The floor of a 1,260 kg loaded robot's welded frame is needed, 200 a year, with its underside 30 mm above indoor concrete. From the centre between the drive wheels, x across and y to the rear: motors 80 mm square lie along x with inner ends at ±19, enter from below and swing 10 mm up and down; 160 mm wheels fill x 312 to 372; pivoting beams need x 253.5 to 294.5 from the axle to y -350; castors at (±274, ±350) sweep a 70 mm radius. An electrical plate, 350 x 330 with 8 mm corners, fits flush from below at y -238. The battery tray takes M6 screws at (±110, 430), its guides M5 at x ±184.75, y 90, 245 and 400. A 2 mm shell, 756 x 926 inside with 83 mm corners, stands on the plate at y ±230 through slots 20.6 wide. Uneven floors twist the frame.

Motors, wheels, beams and castors must all pass through this plate, so it becomes an outline with large openings, laser-cut from 8 mm S355 that welds readily to the webs.

- The motor ways are 104 mm wide, 12 clear of the motor on each side. They leave a spine of only 28 mm between them. Frame twist bends this spine sideways, so its roots are rounded to 20 mm.
- Wheel openings are 180 mm long, and castor wells have a 77 mm radius, 7 more than the sweep.
- The front opening is 352 x 332, which leaves 1 mm round the electrical plate.
- The edge stays 1 mm inside the shell. Four tabs, 20 mm wide, reach out to the shell's outer face and carry it.
- The tray's two M6 and the guides' six M5 threads are cut straight into the 8 mm plate.

A 250 x 290 window lies under the battery.

The model, in CadQuery:

```python
"""Base plate."""

import cadquery as cq

BODY_W = 760
BODY_L = 930
CORNER = 85
LOWER_T = 2
ARCH_R = 90
SHELL_TAB_Y = 230
SHELL_TAB_W = 20
BASE_T = 8
TUNNEL_W = 104
SPINE_W = 28
WELL_R = 77
SPINE_R = 20  # roots of the base plate's spine, which bends sideways as the frame twists on an uneven floor; the motors rise past them
BAY_WINDOW = (250, 290)
BAY_Y = 245
BELLY, BELLY_Y, BELLY_GAP = (352, 332), -238, 1  # the power plate is let in from below
BEAM_X = 274
BEAM_PLAY = 0.5
BUSH_FLANGE_T = 2
BOSS_L = 36
FORK_GAP = BOSS_L + 2 * (BUSH_FLANGE_T + BEAM_PLAY)
LUG_IN = BEAM_X + FORK_GAP / 2
CASTOR_Y = 350
TRAY_W = 350
TAIL_X = 110
TAIL_Y = 430
TRAY_PLAY = 0.5
TRACK_X = 194
TRACK_Y = (90, 245, 400)
TAIL_HOLES = [(-TAIL_X, TAIL_Y), (TAIL_X, TAIL_Y)]
TRACK_SCREW_X = (TRAY_W / 2 + TRAY_PLAY + TRACK_X) / 2
TRACK_HOLES = [(side * TRACK_SCREW_X, y) for side in (-1, 1) for y in TRACK_Y]


def rounded(width, length, radius):
    """A block as thick as the plate, with rounded corners."""
    return (
        cq.Workplane("XY")
        .box(width, length, BASE_T, centered=(True, True, False))
        .edges("|Z")
        .fillet(radius)
    )


inset = LOWER_T + 1
plate = rounded(BODY_W - 2 * inset, BODY_L - 2 * inset, CORNER - inset)
for y in (-SHELL_TAB_Y, SHELL_TAB_Y):
    tab = cq.Workplane("XY").box(BODY_W, SHELL_TAB_W, BASE_T, centered=(True, True, False))
    plate = plate.union(tab.translate((0, y, 0)))  # the shell's tabs

tunnel = rounded(BODY_W / 2, TUNNEL_W, SPINE_R).translate((SPINE_W / 2 + BODY_W / 4, 0, 0))  # motor and gearbox
wheel = (
    cq.Workplane("XY")
    .center(LUG_IN + BODY_W / 4, 0)
    .rect(BODY_W / 2, 2 * ARCH_R)
    .extrude(BASE_T)
)
beam = (
    cq.Workplane("XY")
    .center(BEAM_X, -CASTOR_Y / 2)
    .rect(FORK_GAP, CASTOR_Y)
    .extrude(BASE_T)
)  # bogie beam
wells = (
    cq.Workplane("XY")
    .pushPoints([(BEAM_X, -CASTOR_Y), (BEAM_X, CASTOR_Y)])
    .circle(WELL_R)
    .extrude(BASE_T)
)
for tool in (tunnel, wheel, beam, wells):
    plate = plate.cut(tool).cut(tool.mirror("YZ"))

plate = plate.cut(rounded(*BAY_WINDOW, 30).translate((0, BAY_Y, 0)))
plate = plate.cut(rounded(*BELLY, 8 + BELLY_GAP).translate((0, BELLY_Y, 0)))

for d, points in ((6, TAIL_HOLES), (5, TRACK_HOLES)):
    plate = plate.cut(cq.Workplane("XY").pushPoints(points).circle(d / 2).extrude(BASE_T))

result = plate
```
